Cover for a robot's upper back, through which its cooling air leaves. Heights from the floor, depths behind the waist axis.

Skin (height: half width / depth): 1195: 156/118; 1245: 189/112; 1285: 187/103; 1320: 176/88; 1342: 157/74; 1367: 107/58.

Its edges: the chest cover at the sides, near depth 0; the lower back shell, along an arc through 1206 in the middle, 1215 at 100 out and 1239 at 196; the neck cover, along a line through 1318 in the middle, 1334 at 72 and 1364 at 106. Flat shoulder panels cut the corners: planes through ±173, 1283, leaning inward by 15° as they rise.

Frame plate: rear face at 41.4, M3 threads at ±104, 1304 and ±135, 1246. The cover comes off from behind.

Fan duct: inside 126 × 60, middle at 1272, ending just short of you; 60 m³/h in all. Switch boxes at ±81, 1248 reach back to 83.4.

Fingers must stay out. 100 a year.

Everything on this cover points backward: the screws, the air and the way it comes off. So the mould opens that way too, and wells and slots need no slides. I use ABS with a 3 mm wall, painted, and 1° of draft on flanks and seams.

The screws have to reach a plate some 50 mm inside. Four hollow wells run down to it, 7 mm across at the floor with 2 mm walls, and the M3 screws sit at the bottom. They hold the cover directly on the frame without loose spacers, and they stand outboard of the switch boxes. Their screw holes are 3.8 mm wide: the lower two stand 270 mm apart, where ABS, which shrinks by 0.4 to 0.7%, scatters by ±0.4 mm. That is all the play that the usual 3.4 mm holes would leave, and 20 °C of warmth adds nearly 0.4 mm against the aluminium frame. At 3.8 mm the play is ±0.8 mm, which covers both.

Fifteen upright slots, 5 × 50 with 8 mm between centres, cover 117 × 50 mm, inside the duct's mouth. Their 3,750 mm² pass 60 m³/h at about 4.4 m/s. At 5 mm wide they keep out even a small child's finger, for which the test probe is 5.6 mm across, and 3 mm bars remain between them. The edges toward the chest, back and neck covers stand back 0.3 mm from their seams.

The model, in CadQuery:

```python
"""Back yoke."""

import math
import cadquery as cq

HEIGHT = 1630
SHOULDER_X, SHOULDER_Z, SHOULDER_TILT = 237, 1300, 15
WALL = 3
SEAM = 0.3
DRAFT = 1
WELL_D = 7
SHRINK_CLEAR = 3.8  # for M3 in this cover, whose screws stand far apart: room for the moulding's shrinkage
TAPER = math.tan(math.radians(DRAFT))  # flanks, seams and undersides of these covers lean by so much
FRAME_Y, FRAME_T = 38, 3.42  # the two frame plates stand on +-FRAME_Y
FLANK = 66
PANEL_T = 2.5
COVER_SCREWS = [(-104, 1304), (104, 1304), (-135, 1246), (135, 1246)]
FAN_Z = 1272
VENT_WIDE, VENT_STEP = 5, 8
TORSO = [(877, 64, -46, 50, 2.6), (884, 88, -66, 71, 2.8), (895, 103, -80, 86, 3), (910, 112, -90, 98, 3), (932, 119, -98, 107, 3), (970, 123, -105, 113, 3),
         (1045, 130, -112, 119, 3), (1120, 139, -115, 121, 3), (1165, 147, -116, 120, 2.9), (1195, 156, -116, 118, 2.8), (1222, 175, -114, 115, 2.7),
         (1245, 189, -111, 112, 2.7), (1285, 187, -101, 103, 2.8), (1320, 176, -85, 88, 3), (1342, 157, -70, 74, 2.9), (1356, 131, -60, 65, 2.6),
         (1367, 107, -53, 58, 2.4), (1378, 86, -48, 53, 2.2), (1392, 64, -43, 47, 2.1), (1407, 49, -40, 43, 2), (1426, 38, -38, 39, 2)]
YOKE_ARC, NECK_LINE = ((0, 1206), (100, 1215), (196, 1239)), ((0, 1318), (45, 1321), (72, 1334), (106, 1364), (128, 1385))
SIDE_SEAM = ((0, 790), (0, 860), (2, 930), (3, 1000), (3, 1070), (2, 1140), (0, 1210), (0, 1440))  # (y, z)
FAR = 400


def curve_through(half, y, top):
    """A symmetric spline at y through the (x, z) points of its right half, closed by straight lines up to top."""
    points = [cq.Vector(-u, y, v) for u, v in reversed(half[1:])] + [cq.Vector(u, y, v) for u, v in half]
    wide = half[-1][0]
    corners = [points[-1], cq.Vector(wide, y, top), cq.Vector(-wide, y, top), points[0]]
    whole = cq.Edge.makeSpline(points)
    spans = [cq.Edge.makeSpline([whole.positionAt(k / 5), whole.positionAt((k + 0.5) / 5), whole.positionAt((k + 1) / 5)],
                                tangents=[whole.tangentAt(k / 5), whole.tangentAt((k + 1) / 5)]) for k in range(5)]
    return cq.Wire.assembleEdges([*spans, *(cq.Edge.makeLine(a, b) for a, b in zip(corners, corners[1:]))])


def section(z, half, y0, y1, n):
    """The level outline at z: half the width at y = 0, y0 to y1 deep. n: 2 is an ellipse, 6 nearly square. It has a mould's draft to both sides of y = 0."""
    edges = []
    for deep in (y1, y0):
        turns = [k * math.pi / 400 for k in range(401)]
        rise = [abs(math.sin(t)) ** (2 / n) if 0 < k < 400 else 0 for k, t in enumerate(turns)]
        fine = [((half - abs(deep) * r * TAPER) * math.copysign(abs(math.cos(t)) ** (2 / n), math.cos(t)), deep * r) for t, r in zip(turns, rise)]
        run = [0]
        for a, b in zip(fine, fine[1:]):
            run.append(run[-1] + math.dist(a, b))
        points, i = [fine[0]], 0
        for k in range(1, 14):
            s = run[-1] * k / 14
            while run[i + 1] <= s:
                i += 1
            points.append([p + (q - p) * (s - run[i]) / (run[i + 1] - run[i]) for p, q in zip(fine[i], fine[i + 1])])
        points.append(fine[-1])
        ways = [cq.Vector(-TAPER, math.copysign(1, way * deep), 0) * (run[-1] / 14) for way in (1, -1)]
        edges.append(cq.Edge.makeSpline([cq.Vector(*p, z) for p in points], tangents=ways, parameters=list(range(15)), scale=False))
    return cq.Wire.assembleEdges(edges)


def evened(rows, step):
    """Rows at even steps, on curves that pass through the given ones and never overshoot them."""
    steps = [math.hypot(b[0] - a[0], max(abs(v - u) for u, v in zip(a[1:4], b[1:4]))) for a, b in zip(rows, rows[1:])]
    rates = [[(v - u) / h for u, v in zip(a, b)] for a, b, h in zip(rows, rows[1:], steps)]
    slopes = [rates[0], *([2 * p * q / (p + q) if p * q > 0 else 0 for p, q in zip(a, b)] for a, b in zip(rates, rates[1:])), rates[-1]]
    out, count = [], min(max(round(sum(steps) / step), 6), 44)
    for i in range(count):
        s, k = i * sum(steps) / (count - 1), 0
        while k < len(steps) - 1 and s > steps[k]:
            s, k = s - steps[k], k + 1
        t, h = s / steps[k], steps[k]
        out.append([(1 + 2 * t) * (1 - t) ** 2 * a + t * (1 - t) ** 2 * h * p + t * t * (3 - 2 * t) * b + t * t * (t - 1) * h * q
                    for a, b, p, q in zip(rows[k], rows[k + 1], slopes[k], slopes[k + 1])])
    return out


def torso_form(inset=0):
    """A smooth solid along z through the torso's rows. With inset: the room inside, which runs past the open top."""
    def slope(k, i):
        a, b = TORSO[max(k - 1, 0)], TORSO[min(k + 1, len(TORSO) - 1)]
        return (b[i] - a[i]) / (b[0] - a[0])

    rows = list(TORSO)
    if inset:
        rows = [(r[0], *(r[i] + way * inset * math.hypot(1, slope(k, i)) for i, way in ((1, -1), (2, 1), (3, -1))), r[4]) for k, r in enumerate(TORSO)]
        rows[0] = (rows[0][0] + inset, *rows[0][1:])
        rows[-1] = (rows[-1][0] + 1, *rows[-1][1:])
    return cq.Solid.makeLoft([section(*r) for r in evened(rows, 15)])


def above(line, shift, way):
    """The room over one of the yoke's edges, which draw apart toward the back."""
    return cq.Workplane(obj=cq.Solid.makeLoft(
        [curve_through([(x, z + shift + way * y * TAPER) for x, z in line], 0.1 + y, HEIGHT) for y in (0, 150)], True))


def well_pins(y, d):
    """Drafted round pins that run from y out through the back."""
    pin = cq.Solid.makeCone(d / 2, d / 2 + 130 * TAPER, 130, cq.Vector(0, 0, 0), cq.Vector(0, 0, -1))
    return cq.Workplane("XZ", origin=(0, y, 0)).pushPoints(COVER_SCREWS).eachpoint(lambda loc: pin.moved(loc), True)


# the rear half of the skin
behind_seam = (
    cq.Workplane("YZ")
    .polyline([*((y + SEAM, z) for y, z in SIDE_SEAM), (200, SIDE_SEAM[-1][1]), (200, SIDE_SEAM[0][1])])
    .close()
    .extrude(FAR, both=True)
)
yoke = (
    cq.Workplane(obj=torso_form())
    .cut(cq.Workplane(obj=torso_form(WALL)), clean=False)
    .intersect(behind_seam, clean=False)
)

# flat flanks, drawn on the left shoulder's roll axis with x along its pitch axis
shoulder = cq.Location(cq.Vector(SHOULDER_X, 0, SHOULDER_Z), cq.Vector(0, 1, 0), -SHOULDER_TILT)
flank = (
    cq.Workplane("XY")
    .polyline([(0, 0.1), (0, 150.1), (-FLANK - 150 * TAPER, 150.1), (-FLANK, 0.1)])
    .close()
    .extrude(90, both=True)
)
panel_plane = cq.Workplane("YZ", origin=(-FLANK - PANEL_T, 0, 0)).center(0, 5).rect(200, 170)
flank_opening = cq.Face.makeFromWires(panel_plane.val()).intersect(torso_form(WALL + 0.8).moved(shoulder.inverse)).Faces()[0]
panel = cq.Solid.extrudeLinear(flank_opening, cq.Vector(PANEL_T, 0, 0))
for shape in (flank.val(), panel):
    left = cq.Workplane(obj=shape.moved(shoulder))
    yoke = yoke.cut(left, clean=False).cut(left.mirror("YZ"), clean=False)

# lower edge and neck
yoke = yoke.intersect(above(YOKE_ARC, SEAM, -1), clean=False).cut(above(NECK_LINE, -SEAM, 1), clean=False)

# hollow bosses from the frame plate out to the wall, down which screws are put in from outside
seat = FRAME_Y + FRAME_T
bosses = cq.Workplane(obj=torso_form(WALL / 2)).intersect(well_pins(seat, WELL_D + 4), clean=False)
screw_holes = cq.Workplane("XZ", origin=(0, seat, 0)).pushPoints(COVER_SCREWS).circle(SHRINK_CLEAR / 2).extrude(-WALL)
yoke = (
    yoke.union(bosses, clean=False)
    .cut(well_pins(seat + WALL, WELL_D), clean=False)
    .cut(screw_holes, clean=False)
)

# air outlet, over the fans' duct
vents = cq.Workplane("XZ", origin=(0, 150, FAN_Z)).rarray(VENT_STEP, 1, 15, 1).rect(VENT_WIDE, 50).extrude(90)
result = yoke.cut(vents, clean=False)
```
